Three pieces join the magnet body of a small brake to its friction plate and set the room between them. That room holds a 2.5 mm armature and a lined disc of 2.0 mm, plus 0.12 mm of travel, which must be right within 0.02 although disc and armature vary. Body and plate have 3.8 mm holes, 4 mm deep in the body and right through the 1.5 mm plate, whose far face must stay clear. An M2.5 screw passes through each piece. The armature slides along them in slots 5.25 mm wide and pushes sideways with about 7 N; the coil's flux should not find a way round it. 3,000 a year are needed.

The length between the shoulders does the work: 2.5 + 2.0 + 0.12 = 4.62 mm. Holding every disc and armature to 0.01 would cost more than sorting these, so the pieces are gauged, graded by 0.01 and matched to each brake.

They are turned from stainless 303, drilled and parted off. It cuts freely, and being hardly magnetic it does not carry the coil's flux past the armature into the plate.

The middle is 5 mm across and guides the armature with 0.25 of play. Each end is 3.83 mm, a press of 0.03, so the brake holds together before it is screwed in. One end is 3 mm long for the body, the other 1.4 mm, which stops 0.1 short of the plate's far face. A 2.7 mm bore clears the screw and leaves a wall of 0.56 mm at the ends.

CAD program (FreeCAD, mm):

```python
"""Brake spacer."""

import FreeCAD as App
import Part
from FreeCAD import Vector

PRESS = 0.03
MOUTH = 0.2
PLATE_FLOOR = -60
BRAKE_PLATE_T = 1.5
ARMATURE_T = 2.5
AIR_GAP = 0.12
DISC_T = 1
LINING_T = 0.5
DISC_Z = PLATE_FLOOR - BRAKE_PLATE_T
ARMATURE_Z = DISC_Z - DISC_T - 2 * LINING_T
BRAKE_Z = ARMATURE_Z - ARMATURE_T - AIR_GAP
SPACER_D = 5
SPACER_BORE = 2.7
SPACER_SPIGOT = 3.8
SPACER_IN_BODY = 3
SPACER_IN_PLATE = 1.4
SPACER_L = DISC_Z - BRAKE_Z
SPACER = [
    (SPACER_BORE, SPACER_L + SPACER_IN_PLATE),
    (SPACER_SPIGOT + PRESS - 2 * MOUTH, SPACER_L + SPACER_IN_PLATE),
    (SPACER_SPIGOT + PRESS, SPACER_L + SPACER_IN_PLATE - MOUTH),
    (SPACER_SPIGOT + PRESS, SPACER_L), (SPACER_D, SPACER_L),
    (SPACER_D, 0), (SPACER_SPIGOT + PRESS, 0),
    (SPACER_SPIGOT + PRESS, -SPACER_IN_BODY + MOUTH),
    (SPACER_SPIGOT + PRESS - 2 * MOUTH, -SPACER_IN_BODY),
    (SPACER_BORE, -SPACER_IN_BODY)]


def half_section(corners):
    points = [Vector(d / 2, 0, z) for d, z in corners]
    return Part.Face(Part.makePolygon(points + points[:1]))


result = half_section(SPACER).revolve(Vector(0, 0, 0), Vector(0, 0, 1), 360)
Part.show(result)
```
